The back half of a palm-sized toy robot's body, 200,000 a year, closes on a front shell at y=0 (neck axis x=y=0, floor z=0, y rearward, mm) and holds three LR44 cells, 11.6 × 5.4, in a row across the back, behind a door with a captive screw. It forms half the bearing of an 8 mm neck at z 44.3–45.9, whose flange below has a 70° notch for stopping it 20° each way, and of two headed 4 mm arm pegs at x ±14.1, z 38.6, rising 20° outward. Their 6.4 mm heads start 2.95 mm inward of those points, each with a 1 mm O-ring under it and a stop lug, 4 mm wide and reaching 4.8 mm from the axis, which this shell stops when the arm is raised 80° forward. It also meets 3.6 mm front bosses ending at (±8.3, 5.2, 35.6) and (±14.8, 2, 19.7), a board on y=6 with a 10.6 × 4.4 slide switch at z 39.4, chassis tongues at x ±3.2–7.5, y 17.3–18.7, z 12.6–13.6, 16 mm tyres (16.3 mm once stretched on their rims) at y 10, z 8, x ±7.9–10.5, and two tracks, up to z 11.2, whose outer faces at x ±18.2 it steadies.

Nearly everything here can face forward or back, so I mould it in ABS with 1.5 mm walls and pull it straight along y, without side cores.

The cell trough is 12 mm high for 11.6 mm cells. It is 18.8 mm long for a 16.2 mm stack, which leaves 1.3 mm at each end for a spring contact. Slots in its floor let the contacts' legs reach the board, and plus and minus are sunk 0.25 mm into it.

Screws enter from behind through 5.6 mm tubes. The lower two tubes reach 1 mm over the front bosses and so line up the seam. Webs tie the upper two to the trough.

A 30° wedge under the collar stands in the neck's 70° notch, which leaves 20° each way. Arches of 17.2 mm clear the stretched tyres by 0.45 mm. In the door screw's boss, a 2 mm pocket gives the undone screw's thread room to stand free.

CAD program (CadQuery, mm):

```python
"""Body rear."""

import math
import cadquery as cq

WALL = 1.5  # shells
RIB = 1.1  # ribs, lugs and flanges
DRAFT = 0.7  # degrees
SEAT = 0.05  # gap on each side of a piece that lies still in another
PLAY = 0.2  # on the diameter of running fits
LEAD_IN = 0.3  # chamfer of holes and of what enters them
FAR = 50  # length of a cut that goes right through
PILOT_D, PILOT_L, CLEAR_D, BOSS_D, WELL_D, TUBE_D, TUBE_FLOOR, SPIGOT_L = 1.35, 7.5, 2, 3.6, 3.6, 5.6, 1.2, 1
HELMET_Z = 56
UNDER_SLOPE = 4
NECK_D = 8
NECK_SHOULDER_D = 10.4
NECK_FLANGE_T = 1.5
COLLAR_TOP, COLLAR_LOW = 45.9, 44.3
NECK_LOW = COLLAR_LOW - PLAY - NECK_FLANGE_T
NECK_STOP = 15
BELLY_R, BELLY_Z, BELLY_ARC, BELLY_OVAL = 15.7, 32.8, 17.5, 0.93  # half width, its height, radius of the outline, depth to width
TORSO_LOW = 19  # inside the skirt
SKIRT_X, SKIRT_BEND_Z, SKIRT_LEAN, SKIRT_TAPER, SKIRT_EDGE_R = 21.6, 16.7, 20, 5.5, 3.2
KNEE_Y, KNEE_Z, KNEE_R = -19.7, 17, 5.5
LAP_Y, LAP_Z, LAP_R, HIP_Y, HIP_Z, HIP_R = -8.5, 25, 8, -4, 31.5, 4.5
HEM_Z, HEM_LOW, HEM_START_Y, HEM_END_Y, HEM_R = 11.3, 7.8, -13.5, -4, 0.9
HUB_Z, HUB_D, HUB_STEP_D, HUB_PROUD = 12.9, 9.8, 6.2, 0.7
IDLER_Z, IDLER_D = 25.8, 5.6
UPPER_SCREWS = [(-8.3, 35.6), (8.3, 35.6)]  # they clamp the board too
LOWER_SCREWS, LOWER_JOINT_Y = [(-14.8, 19.7), (14.8, 19.7)], 2
CELL_H = 5.4
CELL_Y, CELL_Z, BAY_X, BAY_D = 13.4, 25.5, 9.4, 12
BACK_Y, PACK_X, PACK_TOP, PACK_R = 21, 11, 33, 2
DOOR_LOW, DOOR_SCREW_Z, DOOR_EAR_D = 18.8, 34.8, 4.6
DOOR_HOOK_Z = 18
DOOR_TONGUE_W = 6
DOOR_Y = BACK_Y - WALL
WAIST_L = 4.4
MARK_L, MARK_W, MARK_DEPTH = 3.4, 0.8, 0.25  # plus and minus in the floor of the bay
STRIP_T = 0.2
LEG_PITCH = 6.2
SWITCH, SWITCH_LEVER, SWITCH_STEP, SWITCH_Z = (10.6, 4.4, 4.5), (2, 1.5, 4), 2, 39.4
SWITCH_PANEL_Y = 12.2
BOARD_Y = 6
CELL_PADS = [(side * (BAY_X - STRIP_T / 2), CELL_Z + up * LEG_PITCH / 2) for side in (1, -1) for up in (-1, 1)]
SHOULDER_X, SHOULDER_Z, SHOULDER_TILT = 14.1, 38.6, 20
PIVOT_D = 4
PIVOT_L = 2.2
PIVOT_HEAD_D = 6.4
PIVOT_PAD_H = 9.8
LUG_R, LUG_W, LEDGE_L, RING_RAMP = 4.8, 4, 1.9, (0.35, 1)
CAP_W = 13.4
TRACK_X = (1.5, 18.2)
WHEEL_NOTCH_X = 11.2
KEEPER_Z = (9.4, 12)
TYRE_D = 16
AXLE_Y = 10
CASE_X = 7.5
CASE_WALL = 1.2
CASE_REAR = 17.3
NOSE_TOP = 13.7
TONGUE_L, TONGUE_T, TONGUE_X = 1.4, 1.15, 3.2


def toward(point, length, angle):
    return point[0] + length * math.cos(math.radians(angle)), point[1] + length * math.sin(math.radians(angle))


def tan(angle):
    return math.tan(math.radians(angle))


AXLE = (AXLE_Y, TYRE_D / 2)


def at_shoulder(part):
    """Puts a part that is built round the origin on the axis of the left shoulder."""
    return part.rotate((0, 0, 0), (0, 1, 0), -SHOULDER_TILT).translate((SHOULDER_X, 0, SHOULDER_Z))


def at_y(y):
    """Workplane with the robot's x and z; it faces the front."""
    return cq.Workplane("XZ", origin=(0, y, 0))


def at_x(x):
    """Workplane with the robot's y and z; it faces +x."""
    return cq.Workplane("YZ", origin=(x, 0, 0))


def rod(root, tip, d, draft=0.0):
    """A round post or core pin, d across at its tip and thicker toward its root by the draft."""
    root = cq.Vector(root)
    way = cq.Vector(tip) - root
    if draft:
        solid = cq.Solid.makeCone(d / 2 + way.Length * tan(draft), d / 2, way.Length, root, way)
    else:
        solid = cq.Solid.makeCylinder(d / 2, way.Length, root, way)
    return cq.Workplane(obj=solid)


def block(xs, ys, zs, narrows=None, draft=DRAFT):
    """A block between two x, two y and two z; with a direction along y, it has that size at its root and narrows that way."""
    (x0, x1), (y0, y1), (z0, z1) = sorted(xs), sorted(ys), sorted(zs)
    way = narrows or (0, 1, 0)
    root = ((x0 + x1) / 2, y0 if way[1] > 0 else y1, (z0 + z1) / 2)
    face = cq.Workplane(cq.Plane(root, (1, 0, 0), way)).rect(x1 - x0, z1 - z0)
    return face.extrude(y1 - y0, taper=draft) if narrows else face.extrude(y1 - y0)


def both(size):
    return -size, size


def rounded(points, corners, grow=0.0):
    """Sketch of a polygon; corners gives the height and the radius of those that are rounded."""
    face = cq.Face.makeFromWires(cq.Wire.makePolygon([cq.Vector(*p) for p in points], close=True))
    for height, r in corners:
        face = face.fillet2D(r, [v for v in face.Vertices() if abs(v.Center().y - height) < 0.01])
    outline = face.outerWire()
    if grow:
        outline = outline.offset2D(grow)[0]
    return cq.Sketch().face(outline)


def screw_well(x, z, joint_y):
    """Counterbore from the back and clearance hole of a case screw."""
    well = rod((x, BACK_Y, z), (x, joint_y + TUBE_FLOOR, z), WELL_D, DRAFT)
    return well.union(rod((x, BACK_Y, z), (x, joint_y - 1, z), CLEAR_D))


def pilot(mouth, way, length=PILOT_L):
    """Pilot hole of a thread-forming screw, with its lead-in; it has its size half way down."""
    tip = cq.Vector(mouth) + cq.Vector(way) * length
    return rod(mouth, tip, PILOT_D - length * tan(DRAFT), DRAFT).union(lead_in(mouth, way, PILOT_D))


def lead_in(mouth, way, d, depth=LEAD_IN):
    """The cone at the mouth of a hole that runs that way."""
    return rod(mouth, cq.Vector(mouth) + cq.Vector(way) * depth, d, 40)


def torso_form(grow=0.0):
    """The front half of the barrel."""
    centre, arc = (BELLY_R - BELLY_ARC, BELLY_Z), BELLY_ARC + grow
    rim_z = COLLAR_TOP - 0.4 + grow
    low, rim = (toward(centre, arc, math.degrees(math.asin((z - BELLY_Z) / arc))) for z in (TORSO_LOW, rim_z))
    form = (
        cq.Workplane("XZ")
        .moveTo(*low)
        .threePointArc(toward(centre, arc, 0), rim)
        .lineTo(0, rim_z + rim[0] * tan(UNDER_SLOPE))
        .lineTo(0, TORSO_LOW)
        .close()
        .revolve(180, (0, 0, 0), (0, -1, 0))
    )
    oval = cq.Matrix([[1, 0, 0, 0], [0, BELLY_OVAL, 0, 0], [0, 0, 1, 0], [0, 0, 0, 1]])
    return cq.Workplane(obj=form.val().transformGeometry(oval))


def skirt_side(grow=0.0):
    """The skirt as seen from the side."""
    front = [(HIP_Y, HIP_Z), (LAP_Y, LAP_Z), (KNEE_Y, KNEE_Z), (KNEE_Y, 0)]
    back = [(-y, z) for y, z in front[::-1]]
    return rounded(front + back, [(KNEE_Z, KNEE_R), (LAP_Z, LAP_R), (HIP_Z, HIP_R)], grow)


def skirt_form(grow=0.0):
    """The front half of the skirt; the room inside it runs on down to the floor."""
    top_x = SKIRT_X - (HIP_Z + 5 - SKIRT_BEND_Z) * tan(SKIRT_LEAN)
    front = rounded(
        [(-SKIRT_X, -5), (SKIRT_X, -5), (SKIRT_X, SKIRT_BEND_Z), (top_x, HIP_Z + 5), (-top_x, HIP_Z + 5), (-SKIRT_X, SKIRT_BEND_Z)],
        [(SKIRT_BEND_Z, 12)],
        grow,
    )
    form = (
        cq.Workplane("XZ")
        .placeSketch(front)
        .extrude(1 - KNEE_Y, taper=SKIRT_TAPER)
        .intersect(at_x(-FAR / 2).placeSketch(skirt_side(grow)).extrude(FAR))
    )
    slopes = form.faces().filter(lambda f: abs(f.Center().x) < 0.1 and f.Center().y < -0.1 and f.Center().z > 3)
    form = slopes.edges().filter(lambda e: abs(e.Center().x) > 10).fillet(SKIRT_EDGE_R + grow)
    if not grow:
        form = form.cut(below_hem())
        hem = form.faces().filter(lambda f: abs(f.Center().x) < 0.1 and f.normalAt().z < -0.5)
        form = hem.edges().filter(lambda e: abs(e.Center().x) > 10 or e.Center().y < KNEE_Y + 0.1).fillet(HEM_R)
    return form


def below_hem():
    """All that lies under the lower edge of the front shell."""
    side = rounded(
        [(-FAR / 2, -1), (0, -1), (0, HEM_LOW), (HEM_END_Y, HEM_LOW + 0.1), (HEM_START_Y, HEM_Z), (-FAR / 2, HEM_Z + 0.2)],
        [(HEM_LOW + 0.1, 8), (HEM_Z, 8)],
    )
    return at_x(-FAR / 2).placeSketch(side).extrude(FAR)


def disc(d, proud):
    """Half of a stepped disc that imitates a track wheel; it stands on x = 0."""
    step = d / 2 * HUB_STEP_D / HUB_D
    return (
        cq.Workplane("XZ")
        .polyline([(-WALL + 0.3, 0), (-WALL + 0.3, -d / 2), (proud - 0.35, -d / 2), (proud - 0.1, 0.3 - d / 2),
                   (proud, -step), (2 * proud - 0.2, 0.2 - step), (2 * proud, 0)])
        .close()
        .revolve(180, (0, 0, 0), (-1, 0, 0))
    )


def body_notches():
    """Openings in the seam: the eyes of the arms' pivots, and the collar of the neck."""
    eye = at_shoulder(rod((-PIVOT_L - 0.1, 0, 0), (1, 0, 0), PIVOT_D + PLAY))
    return eye.mirror("YZ", union=True).union(rod((0, 0, NECK_LOW), (0, 0, HELMET_Z), NECK_D + PLAY))


def shoulder_pad():
    """Bearing of the left shoulder, with the ledge that stops the pivot's lug and a ramp that leads the O-ring in."""
    lean, (ramp_h, ramp_l) = BELLY_R * tan(DRAFT), RING_RAMP
    top = (BELLY_R - LUG_R + 1) * tan(DRAFT) - LUG_W / 2
    ramp = (
        cq.Workplane("XY")
        .polyline([(ramp_h - PIVOT_L, 0), (-PIVOT_L - ramp_h, 0), (-PIVOT_L - ramp_h, -2 * ramp_l)])
        .close()
        .extrude(PIVOT_PAD_H, both=True)
    )
    pad = (
        block((-PIVOT_L - lean, 2), (-BELLY_R, 0), both(PIVOT_PAD_H / 2), (0, 1, 0))
        .union(block((-PIVOT_L - LEDGE_L, 0), (-BELLY_R, 0.3 - PIVOT_HEAD_D / 2), (-PIVOT_PAD_H / 2, top), (0, 1, 0)))
        .cut(ramp)
    )
    return at_shoulder(pad)


def body_half(outer, room):
    """What the two body shells share, built as the front one."""
    hub = disc(HUB_D, HUB_PROUD).translate((SKIRT_X, 0, HUB_Z))
    idler = (
        disc(IDLER_D, HUB_PROUD * 0.7)
        .rotate((0, 0, 0), (0, 1, 0), -SKIRT_LEAN)
        .translate((SKIRT_X - (IDLER_Z - SKIRT_BEND_Z) * tan(SKIRT_LEAN), 0, IDLER_Z))
    )
    pad = shoulder_pad()
    flat = at_shoulder(rod((0, 0, 0), (2, 0, 0), CAP_W))
    keeper = (  # steadies the track's outer edge
        block((TRACK_X[1], SKIRT_X), (KNEE_Y, 0), KEEPER_Z, (0, 1, 0))
        .intersect(skirt_form(-WALL / 2))
        .cut(below_hem())
    )
    room = room.cut(pad).cut(pad.mirror("YZ")).cut(rod((0, 0, COLLAR_LOW), (0, 0, COLLAR_TOP), NECK_SHOULDER_D))
    return (
        outer
        .union(hub)
        .union(idler)
        .union(hub.mirror("YZ"))
        .union(idler.mirror("YZ"))
        .cut(room)
        .union(keeper)
        .union(keeper.mirror("YZ"))
        .cut(flat)
        .cut(flat.mirror("YZ"))
        .cut(body_notches())
    )


def tongue_sockets(y, way):
    """Sockets for the gear case's tongues at one end."""
    socket = block((TONGUE_X - PLAY - RIB, CASE_X + 2 * SEAT + RIB), (y + way * 3 * SEAT, way * BACK_Y), (HEM_Z + 0.15, NOSE_TOP + RIB))
    return socket.mirror("YZ", union=True)


def tongue_slots(y, way):
    hollow = block((TONGUE_X - PLAY, CASE_X + 2 * SEAT), (y - way, y + way * (TONGUE_L + 3 * SEAT)), (NOSE_TOP - TONGUE_T - SEAT, NOSE_TOP + SEAT))
    return hollow.mirror("YZ", union=True)


def pack_outline(grow=0.0):
    """The cell box from behind."""
    x, low, top = PACK_X + grow, HEM_LOW - grow, PACK_TOP + grow
    return rounded([(-x, low), (x, low), (x, top), (-x, top)], [(top, PACK_R + grow)])


def door_ear(d, way):
    """Outline of the boss for the door's screw, to be extruded to the back (1) or to the front (-1)."""
    low = PACK_TOP - 1.2
    return (
        cq.Workplane(cq.Plane((0, SWITCH_PANEL_Y - 1, 0), (-way, 0, 0), (0, way, 0)))
        .moveTo(-d / 2, low)
        .lineTo(d / 2, low)
        .lineTo(d / 2, DOOR_SCREW_Z)
        .threePointArc((0, DOOR_SCREW_Z + d / 2), (-d / 2, DOOR_SCREW_Z))
        .close()
    )


def bay(grow=0.0):
    """The trough for three LR44 cells, open to the back."""
    r = BAY_D / 2 + grow
    return (
        at_x(-FAR / 2)
        .moveTo(CELL_Y, CELL_Z + r)
        .threePointArc((CELL_Y - r, CELL_Z), (CELL_Y, CELL_Z - r))
        .lineTo(BACK_Y + 1, CELL_Z - r - 0.15)
        .lineTo(BACK_Y + 1, CELL_Z + r + 0.15)
        .close()
        .extrude(FAR)
        .intersect(block(both(BAY_X + grow + 0.15), (BOARD_Y, BACK_Y + 1), (0, FAR), (0, -1, 0), 0.55))
    )


def rear_form(grow=0.0):
    """The rear half of torso and skirt with the cell box, mirrored to the front."""
    pack = at_y(-BOARD_Y).placeSketch(pack_outline(grow + 0.15)).extrude(BACK_Y - BOARD_Y + grow, taper=DRAFT)
    if not grow:
        pack = pack.cut(below_hem())
    return skirt_form(grow).union(torso_form(grow)).union(pack)


def door_bed():
    """Room for the cell door, its tongue and its ear."""
    return (
        block(both(FAR / 2), (DOOR_Y, FAR), (DOOR_LOW, FAR))
        .union(block(both(DOOR_TONGUE_W / 2 + PLAY), (DOOR_Y - RIB - PLAY, FAR), (DOOR_HOOK_Z, CELL_Z)))
        .union(block(both(DOOR_EAR_D / 2 + SEAT), (DOOR_Y - RIB, FAR), (CELL_Z, FAR)))
    )


def polarity_marks():
    """Plus and minus, each under the outer cell at its end of the bay."""
    bars = at_y(CELL_Y).pushPoints([(-CELL_H, CELL_Z), (CELL_H, CELL_Z)]).rect(MARK_L, MARK_W).extrude(BAY_D)
    upright = at_y(CELL_Y).pushPoints([(CELL_H, CELL_Z)]).rect(MARK_W, MARK_L).extrude(BAY_D)
    return bars.union(upright).intersect(bay(MARK_DEPTH))


def neck_stop():
    """A wedge under the collar; it stands in the notch of the neck's flange."""
    ends = []
    for y in (NECK_D / 2 + 0.4, SWITCH_PANEL_Y):
        x, low = y * tan(NECK_STOP), NECK_LOW + 0.2 - y * tan(DRAFT)
        corners = [(-x, y, low), (x, y, low), (x, y, COLLAR_TOP), (-x, y, COLLAR_TOP)]
        ends.append(cq.Wire.makePolygon([cq.Vector(*p) for p in corners], close=True))
    return cq.Workplane(obj=cq.Solid.makeLoft(ends, True))


def switch_room():
    h = SWITCH[1] / 2 + PLAY
    return block(both(SWITCH[0] / 2 + PLAY), (BOARD_Y, BOARD_Y + SWITCH[2] + PLAY), (SWITCH_Z - h, SWITCH_Z + h), (0, 1, 0))


inside = rear_form(-WALL / 2).mirror("XZ")
slot = (SWITCH_LEVER[0] + 2 * SWITCH_STEP + 1, SWITCH_LEVER[1] + 1)

shell = body_half(rear_form(), rear_form(-WALL)).mirror("XZ")
shell = shell.union(bay(CASE_WALL).intersect(inside))
shell = shell.union(neck_stop().intersect(inside))
shell = shell.union(door_ear(BOSS_D + 0.6, 1).extrude(DOOR_Y - SWITCH_PANEL_Y + 1, taper=DRAFT))  # boss for the door's screw
shell = shell.union(door_ear(BOSS_D + 0.6, -1).extrude(1.3, taper=DRAFT))

# sunk panel round the switch
panel = block(both(slot[0] / 2 + 2.6), (SWITCH_PANEL_Y - WALL, BACK_Y), (SWITCH_Z - 3.4, SWITCH_Z + 3.4), (0, -1, 0))
shell = shell.union(panel.intersect(inside))
shell = shell.cut(at_y(SWITCH_PANEL_Y).center(0, SWITCH_Z).rect(slot[0] + 2.4, slot[1] + 1.8).extrude(-3).edges("|Y").fillet(1))
shell = shell.cut(block(both(slot[0] / 2), (BOARD_Y, BACK_Y), (SWITCH_Z - slot[1] / 2, SWITCH_Z + slot[1] / 2)))
shell = shell.cut(switch_room())

shell = shell.union(tongue_sockets(CASE_REAR, 1).intersect(inside))  # they hold the gear case's tail
shell = shell.cut(tongue_slots(CASE_REAR, 1))
tyre = rod((CASE_X, *AXLE), (WHEEL_NOTCH_X, *AXLE), TYRE_D + 1.2)
shell = shell.cut(tyre).cut(tyre.mirror("YZ"))  # room for the tyres

for x, z in UPPER_SCREWS:  # webs tie these tubes to the cell bay
    shell = shell.union(block((x - 1.6, x + 1.6), (BOARD_Y + 1, BACK_Y), (CELL_Z, z), (0, -1, 0)).intersect(inside))
for places, end in ((UPPER_SCREWS, BOARD_Y), (LOWER_SCREWS, LOWER_JOINT_Y)):
    for x, z in places:
        shell = shell.union(rod((x, BACK_Y, z), (x, end, z), TUBE_D, DRAFT).intersect(inside))
        shell = shell.cut(screw_well(x, z, end))
for x, z in LOWER_SCREWS:  # these tubes take the front shell's bosses, and so line the seam up
    spigot = rod((x, LOWER_JOINT_Y, z), (x, LOWER_JOINT_Y - SPIGOT_L, z), TUBE_D)
    shell = shell.union(spigot.cut(rod((x, 0, z), (x, LOWER_JOINT_Y, z), BOSS_D + 3 * SEAT, DRAFT)))
    shell = shell.cut(lead_in((x, LOWER_JOINT_Y - SPIGOT_L, z), (0, 1, 0), BOSS_D + 3 * SEAT))

shell = shell.cut(bay())
shell = shell.cut(polarity_marks())
shell = shell.cut(door_bed())
shell = shell.cut(rod((0, DOOR_Y, DOOR_SCREW_Z), (0, DOOR_Y - WAIST_L, DOOR_SCREW_Z), CLEAR_D, DRAFT))  # the undone screw's thread stands free in this pocket
shell = shell.cut(pilot((0, DOOR_Y - WAIST_L, DOOR_SCREW_Z), (0, -1, 0), PILOT_L + RIB - WAIST_L))
for x, z in CELL_PADS:  # the contacts' legs pass through the floor
    shell = shell.cut(block((math.copysign(BAY_X - 1, x), math.copysign(BAY_X + SEAT, x)), (BOARD_Y, CELL_Y), (z - 1, z + 1)))

result = shell
```
